- This piece closes a toy robot's head from behind and holds its visor in place. Origin at the head's centre, y to the rear, z up, in mm.
- The front half meets it at y 0: a circle 35 across, a crest 0.65 proud of it over the top between x ±9.7, ear discs to x ±20.7, flat chin at z −15.7. It has sockets 2.1 × 4.5 deep at x ±9, z 11.4, an outer lip 0.72 thick over a rebate 0.8 deep, and a screw boss at x 0, z 9.4 that ends at y −4 (pilot 1.8 × 8).
- The visor has two posts, 4 across with 2.1 bores, which end at x ±7, y 0, z −3 and need a stop.
- The head turns in a split seat under a 14 mm collar, top at z −16: 3.3 deep, 11.2 wide, 10.92 fore and aft, with open room 15 across below it.
- It must bear 50 N downward and a 90 N pull.
- Screw supplied: 2.3 × 8, head 4.4 × 1.9.
- Yearly need: 300,000.

One screw has to close the head and trap the visor, so everything that locates sits on this half. I mould it in ABS, drawn to the rear, with a 1.4 mm wall.

Four pins, 2 mm across and 3 mm long, stand on the parting. Two enter the front half's sockets. The other two enter the visor's posts, and the thicker stems behind them stop the visor from moving back.

The screw's head sinks into a 4.8 mm well with a floor 1.4 mm thick. The well's tube reaches 4 mm past the parting to meet the boss, which leaves 6.6 mm of thread in it.

A tongue 0.7 mm high and 0.58 mm thick runs along the edge inside the front lip, so no light shows through the seam there. It stops at z −13, above the chin, and breaks beside the two upper pins. In those places the halves only butt, and a gap between them would show.

The other half of the neck is here too: a half tube with a flange 13.6 mm across below the seat, and a pad above it that rests on the collar.

The part in CadQuery (millimetres):

```python
"""Rear head."""

import math
import cadquery as cq

WALL = 1.4
DRAFT, BOSS_DRAFT, BORE_DRAFT = 1.5, 1, 0.6
GAP = 0.1  # round a piece that lies in another
TONGUE = (0.82, 0.7)  # how far it lies under the skin, and past the parting
COLLAR_D, COLLAR_Z = 14, 86.1
HEAD_Z, HEAD_R, HEAD_DEPTH, CHIN = 102.1, 17.5, 18.7, -15.7
CREST, CREST_H = [(3.9, 6.6, 1.5), (6, 10.1, 1), (9.2, 11.7, 2), (9.5, 22, 0)], 0.65
EAR_X, EAR_Z = 20.7, -0.7
EAR = [(13, 7.6, 0), (16.8, 7.2, 0.5), (17.1, 6.2, 0), (18.2, 6, 0.5), (18.4, 5.2, 0), (19.5, 5, 0.8)]  # x, radius, fillet
END_PLAY = 0.25
FLANGE_T = 1.3
ROOT_R = 0.6
SEAT_L = 3.3
NECK_D, NECK_WALL, NECK_FLANGE_D = 11, 2, 13.6
NECK_SEAT_Z = COLLAR_Z - SEAT_L
CLEAR_D, WELL_D, WELL_WALL = 2.5, 4.8, 1
DOWEL_D, DOWEL_L, POST_D = 2, 3, 4
HEAD_SCREWS, HEAD_DOWELS, VISOR_DOWELS = [(0, -4, 9.4)], [(-9, 0, 11.4), (9, 0, 11.4)], [(-7, 0, -3), (7, 0, -3)]


def both(half):
    """A whole outline from its half at +x."""
    return [*half, *((-x, z, r) for x, z, r in reversed(half))]


def outline(workplane, corners, grow=0):
    """A closed wire through corners (x, y, radius), given anticlockwise, and moved out by grow."""
    drawn = None
    for a, b, c in zip([corners[-1], *corners], corners, [*corners[1:], corners[0]]):
        before, here, after = (cq.Vector(p[0], p[1]) for p in (a, b, c))
        u, v = (here - before).normalized(), (after - here).normalized()
        corner = here + cq.Vector(u.y + v.y, -u.x - v.x) * (grow / (1 + u.dot(v)))
        fillet = b[2] if len(b) > 2 else 0
        radius = max(fillet + (grow if u.cross(v).z > 0 else -grow), 0.2) if fillet else 0
        turn = math.acos(min(u.dot(v), 1)) / 2
        back = radius * math.tan(turn)
        start = corner - u * back
        drawn = drawn.lineTo(start.x, start.y) if drawn else workplane.moveTo(start.x, start.y)
        if radius:
            middle = corner + (v - u).normalized() * (radius / math.cos(turn) - radius)
            end = corner + v * back
            drawn = drawn.threePointArc((middle.x, middle.y), (end.x, end.y))
    return drawn.close()


def prism(corners, start, end, true_at=0):
    """A front outline drawn from one depth to another; it narrows outward by the draft."""
    slope = math.tan(math.radians(DRAFT))
    wires = [
        outline(cq.Workplane("XZ", origin=(0, depth, 0)), corners, -slope * (depth - true_at)).val()
        for depth in (start, end)
    ]
    return cq.Workplane(obj=cq.Solid.makeLoft(wires, True))


def half_turned(profile, origin, axis):
    """The rear half of a body of revolution from points (along, radius, fillet)."""
    plane = cq.Plane(origin=origin, xDir=axis, normal=(0, 1, 0))
    return outline(cq.Workplane(plane), profile).revolve(180, (0, 0, 0), (1, 0, 0))


def rod(at, d, length, draft=0):
    """A pin, boss or bore from a point toward the rear; it widens along its way by draft."""
    way = cq.Vector(0, 1, 0)
    if not draft:
        return cq.Solid.makeCylinder(d / 2, length, cq.Vector(*at), way)
    return cq.Solid.makeCone(d / 2, d / 2 + length * math.tan(math.radians(draft)), length, cq.Vector(*at), way)


def well_tube(at, length):
    return rod(at, WELL_D + 2 * WELL_WALL, length, BORE_DRAFT)


def dowel(at):
    return (
        cq.Workplane("XY", origin=at)
        .polyline([
            (0, 0.5),
            (DOWEL_D / 2, 0.5),
            (DOWEL_D / 2 - 0.03, 0.4 - DOWEL_L),
            (DOWEL_D / 2 - 0.3, -DOWEL_L),
            (0, -DOWEL_L),
        ])
        .close()
        .revolve(360, (0, 0, 0), (0, 1, 0))
    )


def neck_peg():
    """Half of the pivot peg, from the thrust pad at its root down to a flange that lies behind the seat."""
    root, face = COLLAR_Z - HEAD_Z, NECK_SEAT_Z - HEAD_Z - END_PLAY
    end, r, pad = face - FLANGE_T, NECK_D / 2, COLLAR_D / 2 - GAP
    hollow = r - NECK_WALL
    profile = [
        (end, hollow),
        (end + 0.1, NECK_FLANGE_D / 2, 0.3),
        (face - 0.04, NECK_FLANGE_D / 2, 0.3),
        (face, r, 0.2),
        (root, r, ROOT_R),
        (root + 0.02, pad),
        (root + 1, pad),
        (root + 1, hollow),
    ]
    return half_turned(profile, (0, 0, 0), (0, 0, 1))


def ball(inset=0):
    """Half of the helmet's ball."""
    depth, radius = HEAD_DEPTH - inset, HEAD_R - inset
    return (
        cq.Workplane("YZ")
        .moveTo(0, -radius)
        .ellipseArc(depth, radius, 270, 360)
        .lineTo(0, 0)
        .close()
        .revolve(360, (0, 0, 0), (1, 0, 0))
    )


def ear_hollow(inset):
    """The room in an ear, as points (x, radius)."""
    (root, r, _), (last, small, _) = EAR[0], EAR[-1]
    return [(root - 1, r - inset), (last - inset, small - inset + 0.3), (EAR_X - inset - 0.3, 0)]


def head_form(inset=0):
    """The rear of the head as a solid; with an inset, the room in it."""
    if inset:
        profile = [(EAR[0][0] - 1, 0), *ear_hollow(inset)]
    else:
        profile = [(EAR[0][0], 0), *EAR, (EAR_X - 0.2, EAR[-1][1] - 1.8, 2.5), (EAR_X, 0)]
    ear = half_turned(profile, (0, 0, EAR_Z), (1, 0, 0))
    under = (
        cq.Workplane("YZ")
        .polyline([(0, -25), (-15, -25), (-15, CHIN + inset + 0.3), (0, CHIN + inset - 0.1)])
        .close()
        .revolve(360, (0, 0, 0), (0, 1, 0))
    )
    return ball(inset).union(ear).union(ear.mirror("YZ")).cut(under)


def crest():
    """A panel in relief, with its edge rounded."""
    panel = prism(both(CREST), 0, 21, true_at=14).intersect(ball(-CREST_H))
    return panel.faces("%REVOLUTION").edges().filter(lambda e: e.Center().y > 0.01).fillet(0.9)


def parting_plate(inset):
    """The head's outline at the parting, at an inset, as thick as the tongue is high."""
    right = ear_hollow(inset)
    right += [(x, -z) for x, z in reversed(right[:-1])]
    ears = (
        cq.Workplane("XZ", origin=(0, 0, EAR_Z))
        .polyline(right + [(-x, -z) for x, z in right])
        .close()
        .extrude(TONGUE[1])
    )
    return cq.Workplane("XZ").circle(HEAD_R - inset).extrude(TONGUE[1]).union(ears)


def tongue():
    """The step along the parting; it keeps above the chin, and clear of the posts."""
    play = 1.5 * GAP
    zone = cq.Workplane("XY", origin=(0, 0, CHIN + 2.5 + play)).rect(50, 20).extrude(40)
    posts = (
        cq.Workplane("XZ")
        .pushPoints([(x, z) for x, _, z in HEAD_DOWELS])
        .circle(POST_D / 2 + GAP + play)
        .extrude(TONGUE[1])
    )
    return parting_plate(TONGUE[0]).cut(parting_plate(WALL)).intersect(zone).cut(posts)


dowels = HEAD_DOWELS + VISOR_DOWELS

# the room, less the screw wells and the posts of the dowels
room = head_form(WALL)
for at in HEAD_SCREWS:
    room = room.cut(well_tube(at, 45))
for at in dowels:
    room = room.cut(rod(at, DOWEL_D + 1, 40, BOSS_DRAFT))

shell = head_form().union(crest()).cut(room).union(tongue())
for at in dowels:
    shell = shell.union(dowel(at))
for x, y, z in HEAD_SCREWS:
    shell = (
        shell.union(well_tube((x, y, z), -y))
        .cut(rod((x, y + WALL, z), WELL_D, 45, BORE_DRAFT))
        .cut(rod((x, y, z), CLEAR_D, WALL + 1))
    )

neck_bore = cq.Workplane("XY", origin=(0, 0, CHIN - 7)).circle(NECK_D / 2 - NECK_WALL + GAP).extrude(10)

result = shell.union(neck_peg()).cut(neck_bore)
```
